Inside a motor's encoder, a small spindle joins the glass code disc to the motor shaft. The shaft end is 7.98 mm across, enters 9.7 mm from the front and has an M4 thread in its centre. Measured from the same front end, two bearings with 12 mm bores and 13.9 mm inner rings lie from 2 to 11.5 mm. The disc, bore 10 mm and outside 30 mm, rests at 14 mm and is shifted sideways until its track runs true, then bonded. A ring magnet of the same bore lies on it up to 16.5 mm, and a circuit board follows at 17 mm. Speed is 3,000 rpm at most; 6,000 pieces a year.

Run-out decides this piece. The 12.01 mm bearing seat and the 8 mm bore are turned in one chucking, and the disc's flange in a collet on that seat. Brass C360 cuts cleanly to such sizes and does not disturb the magnet.

The bore has a flat floor at 9.7 mm that rests on the shaft's end, so the hub's place along the shaft is fixed without setting. One M4 screw clamps through the 2.8 mm web behind it, and its head sinks into a 7.5 mm recess, clear of the board.

A 13.8 mm shoulder stops the bearing by its inner ring only. Behind it a 20 mm flange gives the disc a broad seat to bond on. The spigot through the disc is 9.9 mm, and the 0.1 mm of play is there so that the disc can be centred by its track and not by its hole.

The part in FreeCAD (millimetres):

```python
"""Encoder hub."""

import FreeCAD as App
import Part
from FreeCAD import Vector

COVER_AT = 193
SPIGOT = 6
CLEAR = {2: 2.2, 3: 3.4, 4: 4.5, 5: 5.5}               # ISO 273 clearance holes
BEARINGS = {6205: (25, 52, 15, 33.6), 6204: (20, 47, 14, 28.6), 6701: (12, 18, 4, 13.9)}      # bore, outside, width, inner ring
TAIL_AT = 209
TETHER_AT, TETHER_T = COVER_AT + SPIGOT, 0.3
ENCODER_PAD_H = 1
ENCODER_AT = TETHER_AT + TETHER_T
ENCODER_LIP = (16.5, ENCODER_PAD_H + 1)
PRELOAD_WAVE = (15.5, 17.8, 0.2, 1.5)                  # between the outer rings; it presses with 10 N
PRELOAD_SPACER = (12.05, 14, PRELOAD_WAVE[3])          # between the inner rings
ENCODER_FLOOR = ENCODER_LIP[1] + 2 * BEARINGS[6701][2] + PRELOAD_SPACER[2]
CODE_DISC, CODE_DISC_Z, TURN_MAGNET = (10, 30, 1), 14, (10, 16, 1.5)
CODE_HUB_D, CODE_SHOULDER_D, CODE_FLANGE_D, CODE_SEAT_Z = 12.01, 13.8, 20, 12.5
CODE_SPIGOT_D, CODE_HUB_L = CODE_DISC[0] - 0.1, CODE_DISC_Z + CODE_DISC[2] + TURN_MAGNET[2]        # the play lets the disc be centred by its tracks

CODE_HUB_OUTSIDE = [(CODE_HUB_D / 2 - 0.3, 0), (CODE_HUB_D / 2, 0.3), (CODE_HUB_D / 2, ENCODER_FLOOR), (CODE_SHOULDER_D / 2, ENCODER_FLOOR), (CODE_SHOULDER_D / 2, ENCODER_FLOOR + 1),
                    (CODE_FLANGE_D / 2, ENCODER_FLOOR + 1), (CODE_FLANGE_D / 2, CODE_DISC_Z), (CODE_SPIGOT_D / 2, CODE_DISC_Z),
                    (CODE_SPIGOT_D / 2, CODE_HUB_L - 0.3), (CODE_SPIGOT_D / 2 - 0.3, CODE_HUB_L)]
CODE_HUB_BORE, CODE_HUB_DEPTH, CODE_HEAD_D = 8, TAIL_AT - ENCODER_AT, 7.5


def profile(*points):
    """A closed half section through the z axis."""
    corners = [Vector(x, 0, z) for x, z in points]
    return Part.Face(Part.makePolygon(corners + corners[:1]))


def within(contour):
    """The half section between a turned contour and the axis."""
    return profile(*contour, (0, contour[-1][1]), (0, contour[0][1]))


def turn(section):
    return section.revolve(Vector(0, 0, 0), Vector(0, 0, 1), 360)


hub = turn(within(CODE_HUB_OUTSIDE))
bore = turn(within([(CODE_HUB_BORE / 2 + 0.3, 0), (CODE_HUB_BORE / 2, 0.3), (CODE_HUB_BORE / 2, CODE_HUB_DEPTH)]))
hub = hub.cut(bore)
hub = hub.cut(Part.makeCylinder(CLEAR[4] / 2, CODE_HUB_L))
hub = hub.cut(Part.makeCylinder(CODE_HEAD_D / 2, CODE_HUB_L - CODE_SEAT_Z, Vector(0, 0, CODE_SEAT_Z)))

result = hub
Part.show(result)
```
